Needed: the piece that carries a waist servo's torque up into a robot arm. Heights are from its lower end. A brass hexagon hub, 8 mm across flats and 8 mm high, sits on the servo shaft from 0 up. The shaft ends at 4 mm and has an M3 thread in its top; an M3 x 12 screw with a 5.6 mm head holds your part down. From above come four wooden rods of 4.76 mm, bundled two by two and touching, which drive the arm. A fixed plate with a 16.3 mm bore surrounds your part from 21.1 to 30.9 mm and takes the arm's tilt, 0.45 N m. The arm's lowest plate turns at 31.3 mm. The servo stalls at 1.96 N m. One per robot, 100 a year.

It is a round post, 31.3 mm high. Its upper part is 16 mm in diameter and runs in the bore with 0.3 mm of play; once that is taken up, the plate bears the tilt and spares the servo. Below, a 7.96 mm hexagon pocket presses on the hub. The screw's head seats at 10.4 mm, which puts 5.6 mm of thread in the shaft. Above that a socket 18 mm deep takes the four rods, with ribs between them that carry the torque. A small cross screw at 18 mm, below the bearing plate, wedges the rods tight. I print it solid in PETG with its axis upright, for a round journal. Torque then shears the layers: at the 12.4 mm neck, with the pocket taken as a 9.2 mm bore, stall gives about 7.5 MPa, which solid PETG should bear.

The model, in build123d:

```python
"""Coupler. From the spline hub at z = 0 up to a socket for the four core dowels, with a cross screw between them."""

from build123d import *

DOWEL_D, DOWEL_EDGE = 4.76, 0.3  # 3/16 inch rod, its edges broken by tumbling
CORE_BORE, CORE_MOUTH = 4.68, 1  # the sockets of the bundled dowels, which a cross screw locks
RIB_AT = 3.25
CROSS_HOLE = 5
LEAD_IN = 0.4
RUNNING = 0.4  # play where a print turns or slides
CLEAR_D = 3.3
SPLINE_Z = 42.5
WAIST_SERVO_Z = 37
HUB_AF, HUB_H = 8, 8
COUPLER_D, COUPLER_Z = 16, WAIST_SERVO_Z + SPLINE_Z
COUPLER_FLOOR = COUPLER_Z + 10.4  # under the screw's head
BEARING_TOP = 110.4
COUPLER_NECK, COUPLER_CONE, HEAD_WAY = 12.4, (3, 7), 6.6
TURRET_Z = BEARING_TOP + RUNNING
COUPLER_GRIP = 18
LOCK_Z, LOCK_SEAT, LOCK_HOLE = 97.5, 6.3, 2.4  # the cross screw below the bearing plate, its head from the axis, and its clearance hole
UP = (Align.CENTER, Align.CENTER, Align.MIN)


def core_socket(depth):
    """The room for four bundled dowels, its mouth at z = 0. Ribs reach between them; each bore has a lead-in, and ends in a cone that stops its dowel"""
    r = CORE_BORE / 2
    with BuildPart() as bore:
        with BuildSketch(Plane.XZ):
            Polygon((0, 0), (r + CORE_MOUTH, 0), (r, 1.5 * CORE_MOUTH), (r, depth - DOWEL_EDGE), (r - 1, depth - DOWEL_EDGE + 1), (0, depth - DOWEL_EDGE + 1), align=None)
        revolve(axis=Axis.Z)
    with BuildPart() as p:
        Box(2 * RIB_AT, 2 * RIB_AT, depth + 1, align=UP)
        with GridLocations(DOWEL_D, DOWEL_D, 2, 2):
            add(bore.part)
    return p.part


def facing(origin, normal, x_dir=(1, 0, 0)):
    return Plane(origin=origin, x_dir=x_dir, z_dir=normal).location


height, r = TURRET_Z - COUPLER_Z, COUPLER_D / 2
with BuildPart() as p:
    with BuildSketch(Plane.XZ):
        Polygon((0, 0), (COUPLER_NECK / 2, 0), (COUPLER_NECK / 2, COUPLER_CONE[0]), (r, COUPLER_CONE[1]), (r, height - LEAD_IN), (r - LEAD_IN, height), (0, height), align=None)
    revolve(axis=Axis.Z)
    with BuildSketch():
        RegularPolygon(HUB_AF / 2 - 0.02, 6, major_radius=False)
    extrude(amount=HUB_H, mode=Mode.SUBTRACT)
    chamfer(p.faces().sort_by(Axis.Z)[0].inner_wires()[0].edges(), 0.3)
    with Locations((0, 0, height)):
        CounterBoreHole(CLEAR_D / 2, HEAD_WAY / 2, TURRET_Z - COUPLER_FLOOR)
    with Locations((0, 0, HUB_H)):
        Box(CLEAR_D, HUB_AF - 0.04, 0.2, align=UP, mode=Mode.SUBTRACT)  # two steps, so that the pocket's roof is bridged
        Box(CLEAR_D, CLEAR_D, 0.4, align=UP, mode=Mode.SUBTRACT)
    with Locations(facing((0, 0, height), (0, 0, -1))):
        add(core_socket(COUPLER_GRIP), mode=Mode.SUBTRACT)
    with Locations(facing((-r, 0, LOCK_Z - COUPLER_Z), (-1, 0, 0), (0, 1, 0))):
        CounterBoreHole(LOCK_HOLE / 2, CROSS_HOLE / 2, r - LOCK_SEAT)

result = p.part
```
